Rear half of the housing round a drone's tilting camera; 400 a year, out in the rain.

Datum: ball's centre, x along the tilt axis, y to the rear, z up, mm.

- Front half: meets at y 0, radius 43.5, flat sides at x ±33. Along top and bottom, within x ±28, it has a recess 1.6 deep, open inward from radius 42.65. Its screw posts for 2.2 tapping screws stand at x ±20, z ±27.
- Inner frame: flat back at y 21, M2 threads at x −19 and 6, z 0.
- Motor, 35 across, enters on the +x side. On the −x side the inner frame's bearing boss, 13 across, reaches x −32, and its stop pin, 2 across at y 11.5, z 0, runs on out into the cheek; the pin's far edge lies 12.5 from the tilt axis. Both turn with the ball.
- The yoke's cheeks stand at x ±34; its wires come within 45 of the centre behind.
- All screws are driven from the rear.

PC-ABS moulds into a clean visible surface and takes knocks. The wall is 1.8 mm, and everything draws along y. The seam halves both side openings, so they need no slides.

The openings are 36.2 mm round the motor, 0.6 mm clear, and 27 mm round the boss and the stop pin, 1 mm clear of the pin. The flat sides lean 1° for draft and leave 1 mm to the cheeks.

Against rain, a lip 1.5 mm high and 0.9 mm thick reaches into the front half's recess with 0.05 mm of play. It guards only the top and bottom of the seam. Rain can still creep in at the side openings, which only the cheeks 1 mm away cover, and without a drain it would stay in the ball. So the seam's edge has a notch 3 mm wide and 3 mm deep at the bottom, at x 0, with the lip left out across it. This is the ball's lowest point while the camera looks level; water that gathers while it is tilted runs out only when it comes level again.

Two sunk wells end 2.5 mm above the frame's back, so the M2 heads clamp solid plastic there and the shell hangs on the frame. Four more wells take the tapping screws down to the seam, also on 2.5 mm of plastic. Two shallow grooves, 0.4 mm deep, run round the outside at x ±14.

CAD program (FreeCAD, mm):

```python
"""Ball rear shell, drawn about the ball's centre with z to the rear and y down; the screws' x and z are the brief's."""

import math
import FreeCAD as App
import Part
from FreeCAD import Vector

CLEAR = {2: 2.4, 2.5: 2.9, 3: 3.4, 4: 4.5}
DRAFT = 1
PITCH_STOP_R = 11.5
SERVO_D = 35
BALL_R = 43.5
BALL_SIDE = 33
BALL_WALL = 1.8
BALL_GROOVE_X = 14
BALL_SEAT = 2.5
BALL_DRAIN = 3  # width and depth of the notch that lets rain out at the bottom of the seam
CRADLE_Y = 18
CRADLE_T = 3
BALL_SCREWS = [(-19, 0), (6, 0)]  # x, z
SEAM_SCREWS = [(x, z) for x in (-20, 20) for z in (-27, 27)]


def tan(degrees):
    return math.tan(math.radians(degrees))


def outline(points):
    """A face through corners (x, z) on the XZ plane."""
    corners = [Vector(x, 0, z) for x, z in points]
    return Part.Face(Part.makePolygon(corners + corners[:1]))


def boss(d, at, length, lean=0):
    """A round boss up from a point; with lean it narrows on its way."""
    if lean:
        return Part.makeCone(d / 2, d / 2 - length * tan(lean), length, Vector(*at))
    return Part.makeCylinder(d / 2, length, Vector(*at))


def ball_body(wall=0):
    """The rear half of the ball; z runs from the seam toward its pole."""
    side, top = BALL_SIDE - wall, BALL_R - 0.5 - wall
    narrow = side - top * tan(DRAFT)
    sphere = Part.makeSphere(BALL_R - wall)
    sphere.rotate(Vector(0, 0, 0), Vector(0, 0, 1), 90)
    profile = outline([(side, 0), (narrow, top), (-narrow, top), (-side, 0)])
    profile.translate(Vector(0, -BALL_R - 1, 0))
    body = sphere.common(profile.extrude(Vector(0, 2 * (BALL_R + 1), 0)))
    for x in () if wall else (-BALL_GROOVE_X, BALL_GROOVE_X):  # two seams run round the ball
        r = math.sqrt(BALL_R**2 - x**2)
        groove = outline([(x, -r + 0.4), (x - 1.2, -r - 0.6), (x + 1.2, -r - 0.6)])
        body = body.cut(groove.revolve(Vector(0, 0, 0), Vector(1, 0, 0), 360))
    return body


def ball_openings():
    return [
        Part.makeCylinder((SERVO_D + 1.2) / 2, 8, Vector(36, 0, 0), Vector(-1, 0, 0)),
        Part.makeCylinder(PITCH_STOP_R + 2, 8, Vector(-28, 0, 0), Vector(-1, 0, 0)),
    ]


def lap():
    """The lip along the seam at the top and bottom of the ball."""
    base = Vector(0, 0, -1.5)
    band = Part.makeCylinder(BALL_R - BALL_WALL / 2, 1.5, base)
    band = band.cut(Part.makeCylinder(BALL_R - BALL_WALL, 1.5, base))
    return band.common(Part.makeBox(2 * 28, 2 * BALL_R, 1.5, Vector(-28, -BALL_R, -1.5)))


def ball_rear_skin():
    skin = ball_body()
    for x, z in BALL_SCREWS:
        skin = skin.cut(boss(4.4, (x, z, CRADLE_Y + CRADLE_T + BALL_SEAT), 22, -DRAFT))
        skin = skin.cut(boss(CLEAR[2], (x, z, CRADLE_Y + CRADLE_T), BALL_SEAT))
    for x, z in SEAM_SCREWS:
        skin = skin.cut(boss(4.6, (x, z, BALL_SEAT), 30, -0.5))
        skin = skin.cut(boss(2.6, (x, z, 0), BALL_SEAT))
    return skin


room = ball_body(BALL_WALL)
for x, z in BALL_SCREWS:
    room = room.cut(boss(7, (x, z, CRADLE_Y + CRADLE_T), 24, -DRAFT))
for x, z in SEAM_SCREWS:
    room = room.cut(boss(7, (x, z, 0), 32, -0.5))

shell = ball_rear_skin().cut(room)
for opening in ball_openings():
    shell = shell.cut(opening)
shell = shell.fuse(lap()).removeSplitter()
# the drain goes through lip and wall
drain = Part.makeBox(BALL_DRAIN, 6, 2 * BALL_DRAIN, Vector(-BALL_DRAIN / 2, BALL_R - 3, -BALL_DRAIN))
shell = shell.cut(drain)

result = shell.removeSplitter()
Part.show(result)
```
